Please design the right-hand end of a control box, where the machine's lines leave it. The floor and front wall are one folded sheet with a 1.5 mm inner radius. The rear panel's inner face is 158 mm behind the front wall's. A cover's roof hangs 131 mm above the floor.

Measured back from the front wall and up from the floor, it carries:
- a GX16 socket at 37.5 / 103.5 mm;
- a rubber grommet for a 20 mm hole in 1.5 mm sheet, at 65.5 / 107.5;
- a 110 g air valve outside, with M4 screws at 89.5 / 84.5 and 111.5 / 70.5.

The screws go in from outside, with the box already full. The end becomes a permanent part of the box and keeps out most of the paper dust. One per machine, 50 a year.

The grommet sets the sheet at 1.5 mm, and a 110 g valve needs no more. A flat laser-cut blank of DC01 is enough, as the floor, front wall and rear panel support it on three sides once welded. It needs no folds of its own.

The blank is 158 wide and 129 high, so it stops 2 mm below the roof and the cover can be lowered without touching. Its lower front corner has a 2 mm radius to clear the fold in the floor sheet.

The socket has a 16.2 mm hole and the grommet a 20 mm one. Two 5.4 mm holes take M4 clinch nuts, because nobody can reach behind with a spanner when the box is full. The wall is powder-coated with the welded box.

The part in FreeCAD (millimetres):

```python
"""Socket wall.

x points out of the box, y to the rear and z up. The origin is on the front wall's outer face and the floor's underside,
so y and z in the solid are 1.5 mm more than the brief's measures from the inner faces. The holes' places are entered in
the machine's coordinates, and end_wall shifts them to this origin.
"""

import FreeCAD as App
import Part
from FreeCAD import Vector

RIGHT = Vector(1, 0, 0)
BED_Z = 960
BED_T = 6
DECK_Z = BED_Z + BED_T
BEAM_H = 40
BEAM_TOP = DECK_Z + BEAM_H
COVER_W = 200
COVER_H = 170
COVER_T = 1.5
COVER_Z = 1000
COVER_TOP = COVER_Z + COVER_H
COVER_PLAY = 1  # gap between this wall's rear edge and the cover's rear wall
GUARD_Y = COVER_W / 2 - COVER_T - COVER_PLAY
GROMMET_HOLE = 20
BOX_T = 1.5
CLINCH_HOLE = 5.4
BOX_X1 = -92
BOX_Y = -62
BOX_POST_H = 30
BOX_TOP = COVER_TOP - COVER_T - 2
BOX_Z = BEAM_TOP + BOX_POST_H
AIR_Z = 1115
DUMP_Y = 40
DUMP_EYE = (5, 1145)
CHAIN_SOCKET = (-23, 1141)

DUMP_AT, DUMP_SCREWS = Vector(BOX_X1, DUMP_Y, AIR_Z), [Vector(0, -11, 7), Vector(0, 11, -7)]


def end_wall(*holes):
    """An end of the box with holes of (diameter, y, z)."""
    wall = Part.makeBox(BOX_T, GUARD_Y - BOX_Y - BOX_T, BOX_TOP - BOX_Z - BOX_T, Vector(0, BOX_T, BOX_T))
    corner = Vector(BOX_T / 2, BOX_T, BOX_T)
    wall = wall.makeFillet(2, [e for e in wall.Edges if (e.CenterOfMass - corner).Length < 0.001])
    for d, y, z in holes:
        wall = wall.cut(Part.makeCylinder(d / 2, BOX_T, Vector(0, y - BOX_Y, z - BOX_Z), RIGHT))
    return wall


screws = [DUMP_AT + p for p in DUMP_SCREWS]
result = end_wall((GROMMET_HOLE, *DUMP_EYE), (16.2, *CHAIN_SOCKET), *[(CLINCH_HOLE, p.y, p.z) for p in screws])
Part.show(result)
```
